Under the end of each drone arm hangs a second motor, and this part joins it to the arm; 80 are needed a year. The motor has four M3 threads, 4 mm deep, on a 19 mm circle at 45 degrees to the arm, and its rotor pushes up with about 14 N and twists with up to 0.25 N m. The arm's end is 39 mm wide and reaches 22.5 mm beyond the motor axis. Four M3 bolts come down through it at ±12.5 mm along and ±15.75 mm across. Its underside has pockets 6.5 mm wide and 5 mm deep over the motor's holes, with another screw head taking 1.65 mm of each. The motor must be fitted before the joint is closed.

The rotor pushes this part up against the arm, so the bolts hardly feel the thrust. They take the twist: 0.25 N m over four bolts at 20.1 mm is 3 N each. A flat plate is enough, and I drill and rout it from phenolic laminate.

It is 5 mm thick. An M3 x 8 screw from above then enters the motor by 3 mm, without reaching the end of its 4 mm thread. The screw heads stay proud on the upper face and rise into the arm's pockets, where 3.35 mm is free for their 1.65 mm. This saves counterbores here, and every cut goes straight through.

The outline is 39 mm wide and 45 mm long with curved ends, matching the arm's end. All eight screw holes are 3.2 mm. There is also an 8 mm hole on the motor axis. The plate is symmetrical, so it fits any arm either way round.

The model, in FreeCAD:

```python
"""Motor plate."""

import math
import FreeCAD as App
import Part
from FreeCAD import Vector


def sin(a): return math.sin(math.radians(a))


def cos(a): return math.cos(math.radians(a))


SIDES = (-1, 1)  # left, right
MOTOR_PCD = 19  # four M3, the standard face of 28 mm motors
M3_HOLE = 3.2
PAD_R, PAD_W, PAD_CORNER, PAD_BOLT, PAD_T, PAD_HOLE = 22.5, 39, 14.5, (25, 31.5), 5, 8


def both(points):
    """Each point on the left and on the right."""
    return [(p[0], s * p[1], *p[2:]) for p in points for s in SIDES]


def motor_holes():
    return [(MOTOR_PCD / 2 * cos(a), MOTOR_PCD / 2 * sin(a)) for a in (45, 135, 225, 315)]


def pad_holes():
    return both([(s * PAD_BOLT[0] / 2, PAD_BOLT[1] / 2) for s in SIDES])


plan = []
for s in SIDES:
    plan.append(Part.Arc(Vector(s * PAD_CORNER, PAD_W / 2, 0), Vector(s * PAD_R, 0, 0),
                         Vector(s * PAD_CORNER, -PAD_W / 2, 0)).toShape())
    plan.append(Part.LineSegment(Vector(-PAD_CORNER, s * PAD_W / 2, 0),
                                 Vector(PAD_CORNER, s * PAD_W / 2, 0)).toShape())
plate = Part.Face(Part.Wire(plan)).extrude(Vector(0, 0, PAD_T))

# the four upright edges have their centres at mid-thickness
corners = [e for e in plate.Edges if abs(e.CenterOfMass.z - PAD_T / 2) < 1e-3]
plate = plate.makeFillet(4, corners)

holes = [Part.makeCylinder(PAD_HOLE / 2, PAD_T + 2, Vector(0, 0, -1))]
for x, y in pad_holes() + motor_holes():
    holes.append(Part.makeCylinder(M3_HOLE / 2, PAD_T + 2, Vector(x, y, -1)))
plate = plate.cut(holes)

result = plate
Part.show(result)
```
